Rear half of the block that joins pelvis and right thigh in a hand-posed figure. 200 are needed a year. Datum: hip ball; x outboard, y back, z up, mm.
- The hip ball's steel stud comes outboard along x: hexagon 5 across flats, 5.6 over corners, ending at x 11.5, tapped M2. It must sit without play and pass on 200 N·mm. The fixed socket round the ball reaches x 3.5, and the block leans 20° on it.
- The thigh's 7 mm ball sits at (17.3, 0, −4.3), between this half and a front cover. A 2 mm dowel reaches 7 back from its centre and may rock 12°, no more.
- The thigh ball's steel stud, 5 across flats, sweeps between the halves. The thigh's head, 7.8 thick, starts 13 from the ball's centre and stays outside them.
- M2 screws along y at (x, z) = (10, 5) and (10, −6.6) fix the cover; those at (15.2, −10.9) and (26, −1.4) draw it 0.8 onto the ball.
- A 5.4 mm swivel ball at (10, 0, −15), on an M2 screw. It is the top of a cylinder, whose 7 mm cap swings and rocks with the thigh.
- M2.5 shell spacer facing back at (17.8, 9, 1.6), 5 mm stud.

The stud's fit matters most, since play at the hip grows at the foot. Printed hexagons aren't accurate enough, so the pocket is sintered narrow and then broached to 4.92 mm. It is drawn 4.6 mm across flats, because sintering strays by about 0.2: drawn at 4.84, only 0.08 narrower than the broach, a pocket could come out at 5.04, which gives the broach nothing to cut and leaves the stud loose. From 4.6 it comes out at 4.8 at most, and the broach still has 0.12 to cut. The 5 mm hexagon presses in and a screw from outboard draws it home. To get 5.5 mm of grip, the pocket starts at x 6, in a conical collar that is only 7.2 mm across at its tip, so that it clears the socket at 20° of lean. The collar's thin rim is the weak spot.

The plate is 2 mm thick with its inner face at y 4, which leaves the thigh's stud 1.5 mm on each side. That is thin for clamping, so ribs run from the ball to both clamp screws, out to y 7.2. Behind the ball a funnel with 12° flanks stops the dowel.

The wall round the stud reaches forward to the cover and seats it. Beyond, 0.8 mm stays open for the clamp screws to close. Material is PA12, laser-sintered.

CAD program (CadQuery, mm):

```python
"""Right hip body. It is drawn as the left one, with x outboard, and mirrored at the end: in the result, outboard is -x."""

import math
import cadquery as cq

CLEAR = 2.3
NUT_POCKET = 4.1
NUT_SINK = 0.8
MOUNT_PILOT = 2.1
MOUNT_STUD = 5
PLAY = 0.2
COVER_GAP = 0.8
LEAD_IN = 0.3
BALL_D = 7
STUD_AF = 5
SHORT_STUD = 11.5
STUD_CORNERS = 5.6
STUD_POCKET = STUD_AF - 0.08  # the hexagon is pressed into a broached pocket, and keys its link without play
BROACH_STOCK = 0.32  # the pocket is drawn as printed, so much narrower than the broach leaves it: sintering strays by 0.2, and the broach must always cut
STUD_SEAT = 7.5  # where a short stud's link begins
STUD_MOUTH, STUD_COLLAR, STUD_WALL = 6, (7.2, 10), 1.7  # the pocket runs on in a conical collar, to this far from the ball; nylon between the stud's end and its screw's washer
DOWEL_D = 2
DOWEL_PLAY = 12  # degrees that it rocks in the block's funnel: the stop of the limb's twist and lean
SWIVEL_D = 5.4
BLOCK_IN, BLOCK_OUT, BLOCK_BOSS = 4, 6, 9
NUT_BOSS_R, BLOCK_RIB, HUB_FACE, WEB_SPLIT = 3.1, 7.2, 2, 1.8  # wall round a nut pocket; back of the rear rib; face of the hubs; where the cover's web ends
SWIVEL_HUB_R, SWIVEL_RELIEF = 2.3, 0.9  # the cylinder's cap rocks further than the limb can lean
SPREAD_STOP = 50
THIGH_BALL = (17.3, 0, -4.3)
THIGH_EYE = (10, 0, -15)
HIP_REAR_MOUNT = (17.8, BLOCK_BOSS, 1.6)
HIP_SCREWS, HIP_CLAMPS, HIP_HOLE = ((10, 5), (10, -6.6)), ((15.2, -10.9), (26, -1.4)), (24.5, 2.4)
HIP_OUTLINE = ((7.5, 7.4), (14.5, 7.6), (17.5, 5.4), (26.5, 5.4), (29.3, 0), (28.8, -8.6), (22, -13), (16.2, -13.8), (12.6, -18.4), (7.5, -18.4))
NECK_SLANT = 27


def polar(radius, angle, centre=(0, 0)):
    return centre[0] + radius * math.cos(math.radians(angle)), centre[1] + radius * math.sin(math.radians(angle))


def plate(low, high, corners):
    return cq.Workplane("XZ", origin=(0, high, 0)).polyline(corners).close().extrude(high - low)


def block(xs, ys, zs):
    return cq.Workplane(origin=(xs[0], ys[0], zs[0])).box(
        xs[1] - xs[0], ys[1] - ys[0], zs[1] - zs[0], centered=False
    )


def disc(low, high, centre, radius):
    return cq.Workplane("XZ", origin=(0, high, 0)).center(*centre).circle(radius).extrude(high - low)


def bar(low, high, start, end, radius):
    """A link with round ends."""
    dx, dz = end[0] - start[0], end[1] - start[1]
    return (
        cq.Workplane("XZ", origin=(0, high, 0))
        .center((start[0] + end[0]) / 2, (start[1] + end[1]) / 2)
        .slot2D(math.hypot(dx, dz) + 2 * radius, 2 * radius, math.degrees(math.atan2(dz, dx)))
        .extrude(high - low)
    )


def hexagon(plane, at, flats, length):
    """Its corners point along the plane's x."""
    return cq.Workplane(plane, origin=at).polygon(6, flats / math.cos(math.radians(30))).extrude(length)


def cone(at, way, first, last, length):
    return cq.Solid.makeCone(first / 2, last / 2, length, cq.Vector(*at), cq.Vector(*way))


def stop_face(ball, angle, reach):
    """The two ends of the line on which a limb's stud lands when it stands at that angle from plumb."""
    start = polar(STUD_CORNERS / 2, angle, ball[::2])
    return polar(reach, angle - 90, start), start


HIP_WEB = ((15.2, -1.6), (15.2, 4.8), (26.2, 4.8), (28.7, -0.1), *stop_face(THIGH_BALL, NECK_SLANT + SPREAD_STOP, 10.7))


def block_half(outline, web, ball, eye, clamps):
    """A plate with the hubs that grip the limb's ball and guide the cylinder's.
    The web stiffens it from the ball out to the clamp screw."""
    x, _, z = eye
    half = (
        plate(BLOCK_IN, BLOCK_OUT, outline)
        .faces("|Y")
        .edges()
        .chamfer(0.5)
        .cut(block((x - 3, x + 5), (BLOCK_IN, BLOCK_IN + SWIVEL_RELIEF), (z - 6, z - 0.5)))
        .union(plate(WEB_SPLIT + COVER_GAP, BLOCK_IN + 1, web))
        .union(disc(BLOCK_IN + 1, BLOCK_RIB, ball[::2], 3.9))
    )
    for at in clamps:
        half = half.union(bar(BLOCK_IN + 1, BLOCK_RIB, ball[::2], at, 2.7))
    return (
        half.union(disc(BLOCK_IN + SWIVEL_RELIEF, BLOCK_OUT + NUT_SINK, (x, z), NUT_BOSS_R))
        .union(disc(HUB_FACE, BLOCK_IN + 1, ball[::2], 4.2))
        .union(disc(HUB_FACE, BLOCK_IN + 1, (x, z), SWIVEL_HUB_R))
    )


def block_holes(body, ball, eye, screws):
    return (
        body.cut(cq.Workplane("XZ", origin=ball).sphere(BALL_D / 2))
        .cut(cq.Workplane("XZ", origin=eye).sphere(SWIVEL_D / 2 + PLAY))
        .cut(
            cq.Workplane("XZ", origin=(0, BLOCK_RIB, 0))
            .pushPoints([*screws, eye[::2]])
            .circle(CLEAR / 2)
            .extrude(2 * BLOCK_RIB)
        )
    )


def body_pockets(body, ball, eye):
    """In the rear half: the trunk stud's key and screw, the eye's nut, and the funnel for the dowel of the limb's ball."""
    mouth, outboard = (STUD_MOUTH, 0, 0), (1, 0, 0)
    body = body.union(cone(mouth, outboard, *STUD_COLLAR, STUD_SEAT - STUD_MOUTH))
    body = body.cut(block((STUD_MOUTH, STUD_SEAT), (-BLOCK_OUT, -BLOCK_IN), (-BLOCK_OUT, BLOCK_OUT)))  # the collar ends at the cover's seam
    body = (
        body.cut(hexagon("YZ", mouth, STUD_POCKET - BROACH_STOCK, SHORT_STUD - STUD_MOUTH))
        .cut(cone(mouth, outboard, STUD_CORNERS + LEAD_IN, STUD_AF - LEAD_IN, 1.5 * LEAD_IN))
        .cut(cq.Workplane("YZ", origin=(SHORT_STUD, 0, 0)).circle(CLEAR / 2).extrude(STUD_WALL))
        .cut(hexagon("ZX", (eye[0], BLOCK_OUT, eye[2]), NUT_POCKET, NUT_SINK))
    )
    waist, flare = DOWEL_D / math.cos(math.radians(DOWEL_PLAY)), 2 * math.tan(math.radians(DOWEL_PLAY))
    return body.cut(cone(ball, (0, 1, 0), waist, waist + flare * BLOCK_BOSS, BLOCK_BOSS))


def make_left_hip_body():
    body = (
        block_half(HIP_OUTLINE, HIP_WEB, THIGH_BALL, THIGH_EYE, HIP_CLAMPS)
        .union(plate(-BLOCK_IN, BLOCK_IN + 1, ((STUD_SEAT, 7.4), (14.4, 7.4), (14.4, 3), (SHORT_STUD + STUD_WALL, 2.5), (SHORT_STUD + STUD_WALL, -2.3), (12.5, -3.4), (12.5, -9), (STUD_SEAT, -9))))
        .union(block((12, 15.8), (WEB_SPLIT + COVER_GAP, BLOCK_IN + 1), (-1.6, 4.8)))
        .union(hexagon("XZ", HIP_REAR_MOUNT, 6, MOUNT_STUD))
    )
    body = block_holes(body, THIGH_BALL, THIGH_EYE, HIP_SCREWS + HIP_CLAMPS)
    body = body.cut(cq.Workplane("XZ", origin=HIP_REAR_MOUNT).circle(MOUNT_PILOT / 2).extrude(MOUNT_STUD + 0.6))
    body = body_pockets(body, THIGH_BALL, THIGH_EYE)
    return body.cut(disc(-BLOCK_RIB, BLOCK_RIB, HIP_HOLE, 1.1))


left = make_left_hip_body()

result = left.mirror("YZ", (0, 0, 0))
```
